A gas spring pushes a robot's arm up, and this end fitting joins the spring to its lower pin. Zero is the pin's axis at the spring's centreline. A spherical roller bearing, 50 x 90 x 23 mm, sits centred there. On the inner side the pin has a 60 mm collar up to the bearing, for a 60 x 72 x 8 mm lip seal, and the link that holds the pin begins 42 mm from the centreline. On the outer side, 39 mm out, a 126 mm cap closes the bearing with a 90 mm spigot and six M6 screws on a 108 mm circle. The spring ends in an M24 stud, 30 mm long, whose shoulder lies 105 mm from the pin's axis.

The push is 25 to 30 kN while the fitting swings about 59° one way and 46° the other. It must be greasable in a dusty hall, and the stud must not unscrew. 1,000 a year.

Ductile iron, sand-cast, gives the thick head and shank in one piece with the bore already cored. The head is 78 mm wide, which leaves 3 mm to the link. With a 74 mm radius it has 29 mm of wall round the bearing, enough for the cap's threads. The push goes straight from bearing to shank: 30,000/(90 x 23) = 14 MPa on the seat.

The 89.97 mm seat is bored from the outer side to a shoulder, and the seal's 72 mm seat lies beyond it, so seal and bearing go in from the same side.

The shank is 98 mm wide and 76 mm thick, and its end is milled square for the stud's shoulder. Its M24 thread is 35 mm deep and stops short of the bearing. An M8 set screw from the side locks the stud. An M6 nipple feeds a 4 mm hole to the middle of the bearing.

The model, in FreeCAD:

```python
"""Lower eye."""

import math
import FreeCAD as App
import Part
from FreeCAD import Vector

RIGHT = Vector(1, 0, 0)
BACK = Vector(0, 1, 0)
UP = Vector(0, 0, 1)
PITCH = {3: 0.5, 4: 0.7, 5: 0.8, 6: 1, 8: 1.25, 10: 1.5, 12: 1.75, 16: 2, 20: 2.5, 24: 3}
PRESS = 0.02
LEAD = 0.5  # lead-in chamfer

B22210 = (50, 90, 23)  # bore, outside, width
B22210_SEAT = B22210[1] - 1.5 * PRESS  # N7
EYE_SEAL = (60, 72, 8)
EYE_WIDTH, EYE_SHANK = 78, 98
LOWER_EYE = (74, 105)
SPRING_STUD = 24
EYE_SEAL_AT = -22  # its lip looks outward: it keeps dust out and lets spent grease pass


def ring(circle, count, z):
    return [Vector(circle / 2 * math.cos(2 * math.pi * k / count),
                   circle / 2 * math.sin(2 * math.pi * k / count), z) for k in range(count)]


def rod(d, z0, z1):
    return Part.makeCylinder(d / 2, z1 - z0, Vector(0, 0, z0))


def tap(at, out, m, length, grip=0):
    """A blind tapped hole at a point on the face, with out pointing toward the screw's head."""
    pitch = PITCH[m]
    core = (m - pitch) / 2
    tap_depth = math.ceil(length - grip + 1.5 * pitch)
    drill_depth = tap_depth + math.ceil(2 * pitch)
    return [Part.makeCylinder(m / 2, tap_depth + 1, at + out, -out),
            Part.makeCylinder(core, drill_depth - tap_depth, at - out * tap_depth, -out),
            Part.makeCone(core, 0, 0.6 * core, at - out * drill_depth, -out)]


def eye_skin(eye):
    radius, shank = eye
    half, blend = EYE_SHANK / 2, 40
    bottom, top = -EYE_WIDTH / 2, EYE_WIDTH / 2 - 2

    # the blend between the round eye and its shank
    cx = half + blend
    cy = math.sqrt((radius + blend) ** 2 - cx ** 2)
    turn = math.atan2(cy, cx)
    mx, my = cx - blend * math.cos(turn / 2), cy - blend * math.sin(turn / 2)
    tx, ty = radius * math.cos(turn), radius * math.sin(turn)

    def point(x, y):
        return Vector(x, y, bottom)

    outline = Part.Wire([
        Part.LineSegment(point(half, shank), point(half, cy)).toShape(),
        Part.Arc(point(half, cy), point(mx, my), point(tx, ty)).toShape(),
        Part.Arc(point(tx, ty), point(0, -radius), point(-tx, ty)).toShape(),
        Part.Arc(point(-tx, ty), point(-mx, my), point(-half, cy)).toShape(),
        Part.LineSegment(point(-half, cy), point(-half, shank)).toShape(),
        Part.LineSegment(point(-half, shank), point(half, shank)).toShape(),
    ])
    skin = Part.Face(outline).extrude(Vector(0, 0, top - bottom))

    # the rims of the top and bottom, but not the machined end
    rims = [e for e in skin.Edges
            if abs(e.CenterOfMass.z) > top - 1 and e.CenterOfMass.y < shank - 1]
    skin = skin.makeFillet(7, rims)
    return skin.fuse(rod(2 * radius - 4, 0, EYE_WIDTH / 2)).removeSplitter()


def eye_bore():
    """The cored passage, and the seats of the seal and the bearing."""
    face = EYE_WIDTH / 2
    seal, seat = EYE_SEAL[1] / 2, B22210_SEAT / 2
    seal_floor = EYE_SEAL_AT - EYE_SEAL[2]
    seal_mouth = EYE_SEAL_AT + 2
    return [rod(66, -60, 0),
            rod(EYE_SEAL[1], seal_floor, seal_mouth - LEAD),
            Part.makeCone(seal, seal + LEAD, LEAD, Vector(0, 0, seal_mouth - LEAD)),
            rod(80, seal_mouth, 0),
            rod(B22210_SEAT, -B22210[2] / 2, face + 1),
            Part.makeCone(seat, seat + LEAD, LEAD, Vector(0, 0, face - LEAD))]


def eye_fittings(eye):
    """On an eye's front: a grease nipple over the bearing's oil groove, and a set screw that locks the gas spring's stud."""
    radius, shank = eye
    wall = radius - B22210[1] / 2 + 1
    through = (EYE_SHANK - SPRING_STUD) / 2 + 1
    nipple = tap(Vector(radius, 0, 0), RIGHT, 6, 6)
    port = Part.makeCylinder(2, wall - 5, Vector(radius - wall, 0, 0), RIGHT)
    lock = Part.makeCylinder(4, through + 1, Vector(EYE_SHANK / 2 + 1, shank - 22, 0), -RIGHT)
    return nipple + [port, lock]


# An eye lies with its bore along z and its shank along y.
piece = eye_skin(LOWER_EYE).cut(eye_bore())

holes = []
for spot in ring(108, 6, EYE_WIDTH / 2):
    holes += tap(spot, UP, 6, 12, 3)
holes += tap(Vector(0, LOWER_EYE[1], 0), BACK, SPRING_STUD, 30)
holes += eye_fittings(LOWER_EYE)

result = piece.cut(holes).removeSplitter()
Part.show(result)
```
